- Joins one landing leg to the underside of a level aluminium plate on a spraying quadcopter.
- Datum: where the leg's axis meets the plate's underside. The leg slopes down and outward, 20° from vertical.
- The leg is a carbon tube of 20 mm with a 2 mm wall. Its end lies 7 mm down the axis, and it has a 3.2 mm cross hole 23 mm down, in the plane of the slope.
- The plate has M3 clearance holes 4.4 mm outboard and 16 mm inboard of the datum, each 16.7 mm to either side. It ends 12.2 mm outboard of the datum.
- The canopy's notch is 46 mm wide and begins 22.8 mm inboard of the datum.
- In flight the leg pulls down with 72.5 N. In a level landing its foot, 147 mm outboard, is pushed up with 118 N.
- The leg must come out for replacement.
- Wet, with fertiliser.
- 8,000 a year.

The landing load bends this joint with 118 N × 147 mm = 17 N m, and the leaning bore has to meet a level flange. At 8,000 a year a die-casting gives that shape in one piece. Only the bore, slit and holes are machined afterwards. Black paint keeps the wet off the outside, but not out of the bore: a coat of 0.06 mm would take 0.12 mm off the diameter, and the leg has only 0.1 mm of play. Left bare, the aluminium corrodes against the wet carbon, and the leg sticks. So the bore is masked for painting and greased before the leg goes in, and the leg's cut end and cross hole are sealed with epoxy.

The flange is about 4 mm thick. It runs out past the plate's edge, so it bears on the plate as far as 12.2 mm beyond the datum. The two inboard screws then work on a lever of 28.2 mm and carry about 280 N each, which is little for an M3. It is 43 mm wide and fits the notch.

The collar is 25 mm across with a 20.1 mm bore, and holds 23 mm of the leg. A 1.5 mm slit and one M3 pinch screw close it. Both faces of the lug have hexagon pockets, so the nut can't turn.

Friction alone shouldn't hold the tank's pull. Opposite the slit, a boss is tapped M3 for a short screw that enters the leg's cross hole.

The part in build123d (millimetres):

```python
"""Leg socket. The leg runs down z; the flange leans by the splay, and its upper face passes through the origin."""

import math
from build123d import *

ARM_Z = 446  # the arms' axes and the canopy's seam
ARM_ANGLES = (45, 135, 225, 315)
DRAFT, FINE_DRAFT = 1, 0.6
MACHINING, LEAD_IN = 0.4, 0.5
M3_CLEAR = 3.4
SADDLE_AT = (82, 130)
SADDLE_H = 21
SADDLE_SCREW = 21.5
PLATE_T = 2.5
SKID_X = 250
PAD_D = 36
LEG_Y = 60
LEG_SPLAY = 20
LEG_D = 20
LEG_PLAY = 0.1
LEG_SOCKET_D, LEG_SOCKET_L, LEG_SOCKET_FLOOR, LEG_SOCKET_VENT = 25, 30, 7, 14
FLANGE_T, FLANGE_INNER_SCREW, FLANGE_EDGE = 4, -16, 4.6
SOCKET_PINCH_Z, SOCKET_SLIT_END, SLIT_SAW_D = -23, -12, 50
LEG_SCREW_SEAT = 14.5
PINCH_AT, PINCH_D, PINCH_W, PINCH_GRIP, SLIT = 15.5, 9, 12, 9, 1.5
NUT_POCKET = 5.7  # across flats, in both faces of a lug: it takes the nut or the head
UP = (Align.CENTER, Align.CENTER, Align.MIN)


def sin(angle):
    return math.sin(math.radians(angle))


def cos(angle):
    return math.cos(math.radians(angle))


def tan(angle):
    return math.tan(math.radians(angle))


def turned(x, y, angle):
    return x * cos(angle) - y * sin(angle), x * sin(angle) + y * cos(angle)


def leg_x(z):
    return SKID_X - (z - SKID_Z) * tan(LEG_SPLAY)


SKID_Z = PAD_D / 2
PLATE_TOP = ARM_Z - SADDLE_H
PLATE_Z = PLATE_TOP - PLATE_T
LEG_BORE = LEG_D + LEG_PLAY
SHARED_SCREW = turned(SADDLE_AT[1], -SADDLE_SCREW, ARM_ANGLES[0])  # from the craft's centre: the outboard screw that also holds an arm's root clamp, the saddle, on top of the plate
FLANGE_SCREWS = [(x, side * (SHARED_SCREW[1] - LEG_Y)) for x in (SHARED_SCREW[0] - leg_x(PLATE_Z), FLANGE_INNER_SCREW) for side in (1, -1)]


def outline(points, plane=Plane.XY, inset=0):
    """A closed polygon on a plane, drawn in by inset."""
    anticlockwise = sum(a[0] * b[1] - a[1] * b[0] for a, b in zip(points, [*points[1:], points[0]])) > 0
    with BuildSketch(plane) as sketch:
        Polygon(*(points if anticlockwise else points[::-1]), align=None)
        if inset:
            offset(amount=-inset, kind=Kind.INTERSECTION, mode=Mode.REPLACE)
    return sketch.sketch


def nut_pocket():
    """Hexagon pocket in the face of a lug whose screw runs along z, with its middle at the origin."""
    with BuildPart() as pocket:
        with BuildSketch(Plane.XY.offset(PINCH_GRIP / 2)):
            RegularPolygon(NUT_POCKET / 2, 6, major_radius=False)
        extrude(amount=PINCH_W / 2, taper=-2 * DRAFT)
    return pocket.part


def pinch_lug(heights):
    """Drafted lugs on the outer side of a split socket whose axis is z, for screws along y."""
    low, high = min(heights) - PINCH_D / 2, max(heights) + PINCH_D / 2
    with BuildPart() as lug:
        with BuildSketch(Plane.XZ) as side:
            with Locations(((PINCH_AT + PINCH_D / 2) / 2, (low + high) / 2)):
                Rectangle(PINCH_AT + PINCH_D / 2, high - low)
            fillet(side.vertices().group_by(Axis.X)[-1], PINCH_D / 2 - 0.3)
        extrude(amount=PINCH_W / 2, both=True, taper=2 * DRAFT)
        with Locations(*[Pos(PINCH_AT, 0, z) * Rot(turn, 0, 0) for z in heights for turn in (90, -90)]):
            add(nut_pocket(), mode=Mode.SUBTRACT)
    return lug.part


def drafted_slab(thickness):
    """A slab under z = 0 whose underside thins toward both sides of y = 0."""
    reach, crown = 2 * LEG_D, (SHARED_SCREW[1] - LEG_Y) * tan(FINE_DRAFT)
    return outline([(-reach, 0), (-reach, reach * tan(FINE_DRAFT) - crown - thickness), (0, -crown - thickness), (reach, reach * tan(FINE_DRAFT) - crown - thickness), (reach, 0)], Plane.YZ)


def leg_socket_bore(cast):
    seat, floor = LEG_BORE / 2, -LEG_SOCKET_FLOOR - MACHINING * cast
    wall = [(seat - 0.3, -LEG_SOCKET_L), (seat - 0.8, floor)] if cast else [(seat + LEAD_IN, -LEG_SOCKET_L), (seat, LEAD_IN - LEG_SOCKET_L), (seat, floor)]
    return [(0, -LEG_SOCKET_L), *wall, (LEG_SOCKET_VENT / 2, floor), (LEG_SOCKET_VENT / 2 - 0.4, LEG_SOCKET_FLOOR), (0, LEG_SOCKET_FLOOR)]


cast = False

level = Rot(0, LEG_SPLAY, 0)
(outer, side), inner, nose = FLANGE_SCREWS[0], FLANGE_INNER_SCREW, LEG_SOCKET_D / 2 + 3
with BuildPart() as flange:
    with BuildSketch() as plan:
        Polygon((inner - FLANGE_EDGE - 1, 0), (inner - FLANGE_EDGE, -side - FLANGE_EDGE), (outer + FLANGE_EDGE, -side - FLANGE_EDGE), (nose, -6), (nose + 0.2, 0), (nose, 6),
                (outer + FLANGE_EDGE, side + FLANGE_EDGE), (inner - FLANGE_EDGE, side + FLANGE_EDGE), align=None)
        fillet([v for v in plan.vertices() if abs(v.Y) > side], FLANGE_EDGE - 0.6)
        if not cast:
            with Locations(*FLANGE_SCREWS):
                Circle(M3_CLEAR / 2, mode=Mode.SUBTRACT)
    extrude(amount=-2 * FLANGE_T)
    extrude(drafted_slab(FLANGE_T), 2 * LEG_D, both=True, mode=Mode.INTERSECT)
with BuildPart() as socket:
    with Locations((0, 0, -LEG_SOCKET_L)):
        Cylinder(LEG_SOCKET_D / 2, LEG_SOCKET_L + LEG_SOCKET_FLOOR, align=UP)
    split(bisect_by=Plane(level).offset(-FLANGE_T / 2), keep=Keep.BOTTOM)
    add([pinch_lug([SOCKET_PINCH_Z]), level * flange.part])
    with Locations(Pos(0, 0, SOCKET_PINCH_Z) * Rot(0, -90, 0)):
        Cone(PINCH_D / 2 + 0.5, PINCH_D / 2, LEG_SCREW_SEAT, align=UP)
        if not cast:
            Cylinder(3 / 2, LEG_SOCKET_D, align=UP, mode=Mode.SUBTRACT)  # M3
    revolve(outline(leg_socket_bore(cast), Plane.XZ), Axis.Z, mode=Mode.SUBTRACT)
    if not cast:
        with Locations(Pos(PINCH_AT, 0, SOCKET_SLIT_END - SLIT_SAW_D / 2) * Rot(90, 0, 0)):
            Cylinder(SLIT_SAW_D / 2, SLIT, mode=Mode.SUBTRACT)
        with Locations(Pos(PINCH_AT, 0, SOCKET_PINCH_Z) * Rot(90, 0, 0)):
            Cylinder(M3_CLEAR / 2, 3 * PINCH_W, mode=Mode.SUBTRACT)

result = socket.part
```
